The flat deck of a robot is screwed onto the rim of its hull and must keep out rain and hose water. Design the seal between them. One per robot, 100 a year.

Datum: front edge of the hull and its centre line.

- Both faces are flat aluminium. The hull's rim is 763 mm long, 280 mm wide outside and 17 mm broad, with 8 mm corners inside.
- Eighteen M5 screws pass through the joint:
  - at 63, 173, 283, 393, 503, 613 and 733 mm, each 131 mm to both sides
  - at 9 and 754 mm, each 55 mm to both sides
- Around every screw lies a steel washer, 10 mm across and 1 mm thick, which sets the gap between deck and rim.
- The screws' threaded holes go through the rim into the hull. Threadlocker, renewed whenever the deck has been off, seals them.
- The deck comes off for service and should seal again afterwards.
- The screws lie up to 120 mm apart, and the deck is only 5 mm thick.

The washers hold the gap at 1 mm, so the seal must fill it with a light, even push that doesn't bow the deck between screws. Solid rubber would need much more force. I use closed-cell EPDM foam, which soaks up no water and springs back when the deck is lifted.

At 1.5 mm thick it is squeezed by a third. That takes up small waves in both faces, and since the washers carry the screw force, nobody can crush it by overtightening.

The outline follows the rim, 17 mm broad all round, so nothing hangs into the hull. The screw holes are 10 mm, which seats the washers and keeps them in place while the deck is lowered. Beside each hole 4 mm of foam remains outside and 3 mm inside.

It is one closed frame cut from sheet. Strips would waste less material, but every joint between them could leak.

The part in OpenSCAD (millimetres):

```openscad
// Deck gasket. x = 0 lies 378 mm behind the hull's front edge, y = 0 on its centre line and z = 0 on the rim.

$fn = 96;

NOSE = -378;
STERN = 385;
HULL_Y = 140;
RIM_W = 17;
GASKET_T = 1.5;
GASKET_HOLE = 10;
RAIL_X = -40;
DECK_SCREW_Y = 131;
RAIL_SCREWS = [for (k = [0:5]) -275 + 110 * k];
END_SCREWS = [
    for (x = [NOSE + 9, STERN - 9], y = [-55, 55]) [x, y],
    for (y = [-DECK_SCREW_Y, DECK_SCREW_Y]) [355, y]
];
SIDE_SCREWS = [for (x = RAIL_SCREWS, y = [-DECK_SCREW_Y, DECK_SCREW_Y]) [RAIL_X + x, y]];

// A rectangle between two coordinates on each axis, with corners of radius r.
module box(x0, x1, y0, y1, r) {
    offset(r = r)
        offset(delta = -r)
            translate([x0, y0])
                square([x1 - x0, y1 - y0]);
}

module holes(points, d) {
    for (p = points)
        translate(p)
            circle(d = d);
}

linear_extrude(height = GASKET_T)
    difference() {
        box(NOSE, STERN, -HULL_Y, HULL_Y, 2);
        box(NOSE + RIM_W, STERN - RIM_W, RIM_W - HULL_Y, HULL_Y - RIM_W, 8);
        holes(concat(SIDE_SCREWS, END_SCREWS), GASKET_HOLE);
    }
```
